Close the top of the connector box on the back of a robot's cast base. Measured from the robot's vertical turning axis, the box's flat top has an opening from 168 to 196 mm back and 62 mm to each side, and M4 threads 170 and 198 mm back, 91 mm to each side. The box's rear face is 209 mm back. A lug on the turning column sweeps over this top with only 4 mm of free height, out to 185 mm from the axis, and a rubber skirt of 299 mm diameter turns just above the same face. A 6 mm gauge pin must pass down 160 mm behind the axis. A steel block, 16 mm square, is to be welded on, centred 198 mm back. Sixty a year.

The 4 mm under the lug decides the thickness. A 2 mm sheet leaves 2 mm of running clearance and is still thick enough to weld the block to, so I use DC01, cut flat by laser.

The plate is 196 mm wide and starts flush with the box's rear face. Its front edge is hollowed in the middle by an arc of 150 mm radius about the turning axis, which keeps it outside the skirt. Four 4.5 mm holes take M4 button-head screws. Their heads rise above the free height, but they sit more than 190 mm from the axis, beyond the lug's path.

The gauge pin gets an 8 mm hole, so the casting below guides it and not the lid. That leaves 6 mm of sheet to the arc. The lid is tumbled, and coated once the block is on.

The part in build123d (millimetres):

```python
"""Base lid."""

from typing import NamedTuple
from build123d import *

FRONT = (1, 0, 0)
LEFT = (0, 1, 0)
UP = (0, 0, 1)
CLEAR = {3: 3.4, 4: 4.5, 5: 5.5, 6: 6.6, 8: 9, 10: 11, 12: 13.5, 16: 17.5}  # ISO 273 medium


class Seat(NamedTuple):
    """A machined round recess: centre of its mouth, the way out, diameter, depth, lead-in, and how far it is cleared above."""
    at: tuple
    way: tuple
    d: float
    deep: float
    lead: float = 0
    over: float = 0


class Pocket(NamedTuple):
    """A milled face or pocket: its outline on the floor's plane, and how high it is cleared."""
    floor: Plane
    outline: Sketch
    high: float


def facing(at, way):
    """A place whose z points along way."""
    return Location(Plane(at, x_dir=LEFT if abs(Vector(way).X) > 0.5 else FRONT, z_dir=way))


def corners(x, y, at=(0, 0)):
    return [(at[0] + i * x, at[1] + j * y) for i, j in ((1, 1), (-1, 1), (-1, -1), (1, -1))]


def outline(points, r=0):
    with BuildSketch() as sketch:
        Polygon(*points, align=None)
        if r:
            fillet(sketch.vertices(), r)
    return sketch.sketch


def disc(d, at=(0, 0)):
    with BuildSketch() as sketch:
        with Locations(at):
            Circle(d / 2)
    return sketch.sketch


def cutter(f):
    """The metal that one hole or seat takes away, with its mouth at the origin."""
    r = f.d / 2
    if isinstance(f, Seat):
        wall = [(r + f.lead, f.over + 0.01), (r + f.lead, 0), (r, -f.lead)] if f.lead else [(r, f.over + 0.01)]
        profile = [(0, f.over + 0.01), *wall, (r, -f.deep), (0, -f.deep)]
    else:
        wall = [(f.sink[0] / 2, 0.01), (f.sink[0] / 2, -f.sink[1]), (r, -f.sink[1])] if f.sink[0] else [(r, 0.01)]
        if f.cone:
            wall = [(f.cone / 2 + 0.01, 0.01), (r, r - f.cone / 2)]
        tip = f.deep + f.run_out if f.blind else 0
        foot = [(r, -f.deep), (f.core / 2, -f.deep), (f.core / 2, -tip), (0, -tip - (0.3 if f.jigged else 0.18) * f.core)] if f.blind else [(r, -f.deep - 0.01), (0, -f.deep - 0.01)]
        profile = list(dict.fromkeys([(0, 0.01), *wall, *foot]))
    return Solid.revolve(Plane.XZ * outline(profile).face(), 360, Axis.Z)


def machine(*features):
    """Cuts holes, seats and pockets out of the part being built."""
    tools = []
    for f in features:
        if isinstance(f, Pocket):
            tools.append(Solid.extrude(f.floor * f.outline.face(), f.floor.z_dir * f.high))
        else:
            tool = cutter(f)
            tools += [facing(p, f.way) * tool for p in ([f.at] if isinstance(f, Seat) else f.at)]
    add(tools, mode=Mode.SUBTRACT)


def slab(sketch, thick, *features):
    """A flat piece on z = 0, with its holes."""
    with BuildPart() as piece:
        extrude(sketch, thick, dir=UP)
        if features:
            machine(*features)
    return piece.part


GAUGE_D = 6
RING_D = 294
BOX_X = -209
A1_GAUGE_AT = (-160, 0)
BASE_LID_BOLTS = [(x, y) for x in (-198, -170) for y in (-91, 91)]
BASE_PANEL_HALF = 100
BASE_LID_T = 2


def pierced(sketch, *holes):
    """An outline less its cut-outs: sketches, or (diameter, centres)."""
    with BuildSketch() as flat:
        add(sketch)
        for hole in holes:
            if isinstance(hole, tuple):
                with Locations(*hole[1]):
                    Circle(hole[0] / 2, mode=Mode.SUBTRACT)
            else:
                add(hole, mode=Mode.SUBTRACT)
    return flat.sketch


result = slab(pierced(outline(corners(35, BASE_PANEL_HALF - 2, (BOX_X + 35, 0)), 3), disc(RING_D + 6), (CLEAR[4], BASE_LID_BOLTS), (GAUGE_D + 2, [A1_GAUGE_AT])), BASE_LID_T)
```
